- Holds the lower ball stud of a gas spring that carries an instrument's hood. One on each side, 300 a year.
- Neighbour 1: the front face of a 40 mm square steel post, a tube with 4 mm walls and corners rounded to 6 mm, part of a welded and powder-coated frame.
- Neighbour 2: the ball stud, M6 with 12.5 mm of thread and a 3 mm lock nut behind. Its axis lies 23 mm in front of the post's face and points outboard. Its seat is 9 mm outboard of the post's inner side.
- The ball's centre stands 11 mm out from that seat.
- Load: up to 500 N, pushing down and rearward at about 48 degrees to the horizontal, for the product's whole life.

Because the ball stands off to one side, the lug is bent sideways and twisted as well as pushed down. I make it a flat S235 plate, laser-cut and welded on edge to the post. The inboard half of that edge meets the post's rounded corner and stands up to 0.8 mm off it; the weld on that side fills the gap.

At 6 mm thick, the ball's centre is 14 mm from the plate's middle. The rearward 335 N then bend it sideways by 335 x 14 = 4.7 N m. Just behind the stud the plate is 29 mm high; over 29 x 6² / 6 = 174 mm³ that is 27 MPa. The downward 372 N twist it by 372 x 14 = 5.2 N m, which adds 5200 / (0.29 x 29 x 6²) = 17 MPa of shear. Together they come to about 40 MPa, and S235 yields at 235. The plate widens from 20 mm at its tip to 40 at the weld, as the lever of the downward part grows.

The stud screws into an M6 thread in the plate. Six millimetres of plate and three of nut leave 3.5 mm of its thread showing, so the nut is always full.

CAD program (build123d, mm):

```python
"""Strut lug, as it stands on the right. The origin is on the stud's axis, at the plate's inboard face; x points outboard to the stud's seat, y rearward to the post, z up."""

from build123d import *

X = Vector(1, 0, 0)
CUT = Mode.SUBTRACT


def aim(at, way, across=None):
    """A place whose z axis points along way."""
    return Location(Plane(origin=at, x_dir=across, z_dir=way))


DARK_Y = 795
LUG_T = 6
STRUT_FOOT = (772, 1037)


def rod(places, d, length, mode=Mode.ADD):
    with Locations(*places):
        Cylinder(d / 2, length, align=(Align.CENTER, Align.CENTER, Align.MIN), mode=mode)


def drill(points, way, d, depth):
    rod([aim(p, way) for p in points], d, depth, CUT)


def outline(plane, points, r=0):
    with BuildSketch(plane) as sketch:
        with BuildLine():
            Polyline(points, close=True)
        make_face()
        if r:
            fillet(sketch.vertices(), r)
    return sketch.sketch


reach = DARK_Y - STRUT_FOOT[0]
with BuildPart() as lug:
    extrude(outline(Plane.YZ, [(-12, -10), (reach, -20), (reach, 20), (-12, 10)], 2), LUG_T)
    drill([(0, 0, 0)], X, 6, LUG_T)

result = lug.part
```
